Subject: planet carrier for the fast stage of a small two-stage gearbox in an arm-support drive.

It holds three planets and drives the sun of the next stage.
- Planets: on 4 mm ground pins, 18 mm from the axis, 120° apart. The pins are 8 mm long, must be held by this part alone, and must stand out 4.4 mm on the planets' side.
- Next sun: a hardened steel hexagon, 13.03 mm across flats, standing 3.6 mm out of the thrust disc, with one corner toward a pin. The disc, 46 mm across, lies on the sun's shoulder, under this part.
- The ring gear's teeth leave 56 mm across.

Torque is 12 N m at the motor's limit, in both directions; speed is about 170 rpm. It runs in grease. Two a product make 200 a year.

12 N m on three pins at 18 mm is 222 N a pin, acting about 2.5 mm off the face. That is little enough for aluminium, so I use 7075-T6, 3.6 mm thick, the full length of the hexagon.

The hexagon passes the torque without a key. Its flats see a peak of about 118 MPa, and the hole is 0.03 mm smaller than the sun's, so the joint is pressed and has no play when the torque reverses.

The outline is drawn tight round three 5 mm lobes at the pins. It reaches 23 mm from the axis, which clears the ring's teeth by 5 mm and just covers the thrust disc's radius. The thinnest web beside the hexagon is still 6.5 mm.

The pin holes are 3.97 mm for a press fit, with a small lead-in on the planets' side. The part is milled from plate, and the hexagon is broached.

The part in CadQuery (millimetres):

```python
"""First carrier. It lies on the thrust disc at z = 27.2, and the planets are above it."""

import math
import cadquery as cq

TIGHT = 0.03
MODULE = 0.8
SUN_TEETH, PLANET_TEETH, PLANETS = {1: 18, 2: 24}, {1: 27, 2: 24}, {1: 3, 2: 4}
PLANET_PIN = {1: 4, 2: 6}
SPIDER_Z = (27.2, 30.8)
SPIDER_HEX = 13
SPIDER_LOBE = 5

ORBIT = {stage: MODULE * (SUN_TEETH[stage] + PLANET_TEETH[stage]) / 2 for stage in PLANETS}

pin_bore = PLANET_PIN[1] - TIGHT

carrier = (
    cq.Workplane("XY", origin=(0, 0, SPIDER_Z[0]))
    .polygon(PLANETS[1], 2 * ORBIT[1])
    .offset2D(SPIDER_LOBE, "arc")
    .extrude(SPIDER_Z[1] - SPIDER_Z[0])
    .faces(">Z")
    .workplane()
    .polygon(6, SPIDER_HEX / math.cos(math.radians(30)))
    .cutThruAll()
    .faces(">Z")
    .workplane()
    .polarArray(ORBIT[1], 0, 360, PLANETS[1])
    .cskHole(pin_bore, pin_bore + 2 * 0.3, 90)
)

result = carrier
```
